Four posts carry the vacuum chamber of a small centrifuge above the cabinet floor.

Datum: upper face of the floor.

- Chamber underside 159 mm above it, with an M6 blind thread, 11 mm of full thread, for each post.
- Floor: 2 mm steel with a 6.6 mm hole under each post. The cabinet's feet leave 15 mm free below it.
- Posts stand on a 98 mm radius, 90° apart.
- The chamber's height must be adjustable by a few millimetres at each post, to level its seal with the lid, and then locked.
- Chamber and drive weigh about 8 kg. A missing tube adds a rotating pull of 7 N at 27.5 Hz, so sideways stiffness matters more than strength.
- Solvent may drip on them.
- 1,200 posts a year.

Weight is only about 20 N a post; the sideways pull at 27.5 Hz sets the diameter. The body is 12 mm thick and 149 mm long. A bare 6 mm rod of that length would be sixteen times softer in bending.

The top ends in a 10 mm M6 stud that screws home against a square shoulder. The lower end is a 21 mm M6 tail. Its first 10 mm lie above the floor and hold a 5.2 mm levelling nut with nearly 3 mm of thread to spare. The tail then passes the 2 mm floor and leaves 9 mm for a 7 mm lock nut, inside the height of the feet. That short bare thread is the softest part of the post, the price of adjustment.

Type 303 stainless turns cleanly from 12 mm bar and stands the drips. Each thread has a 2 mm relief at its shoulder, which lets the upper shoulder seat fully.

The model, in OpenSCAD:

```openscad
// Chamber post, drawn upside down: z = 0 is the upper shoulder, against the
// chamber's underside, and z runs downwards. The floor's upper face is at z = 159.

$fn = 96;

T = 2;
BASE = 15;  // height of the feet
FLOOR = BASE + T;
DECK = BASE + 260;
LEDGE = 85;
UNDERSIDE = -14;
POST_D = 12;
POST_STUD = 10;
POST_GAP = 10;
POST_TAIL = 21;
POST_L = DECK - LEDGE + UNDERSIDE - FLOOR - POST_GAP;
M6_ROOT = 2.3;
RELIEF = 2;

// Body of revolution from [r, z] corners.
module turned(profile) {
    rotate_extrude()
        polygon(profile);
}

// Chamfer, thread and relief, from the tip on.
function m6_stud(tip, shoulder) =
    let (s = shoulder > tip ? 1 : -1)
    [
        [M6_ROOT, tip],
        [3, tip + 0.7 * s],
        [3, shoulder - RELIEF * s],
        [M6_ROOT, shoulder - RELIEF * s],
        [M6_ROOT, shoulder]
    ];

function reversed(points) = [for (i = [len(points) - 1 : -1 : 0]) points[i]];

end = POST_L + POST_TAIL;

turned(concat(
    [[0, -POST_STUD]],
    m6_stud(-POST_STUD, 0),
    [[POST_D / 2, 0], [POST_D / 2, POST_L]],
    reversed(m6_stud(end, POST_L)),
    [[0, end]]
));
```
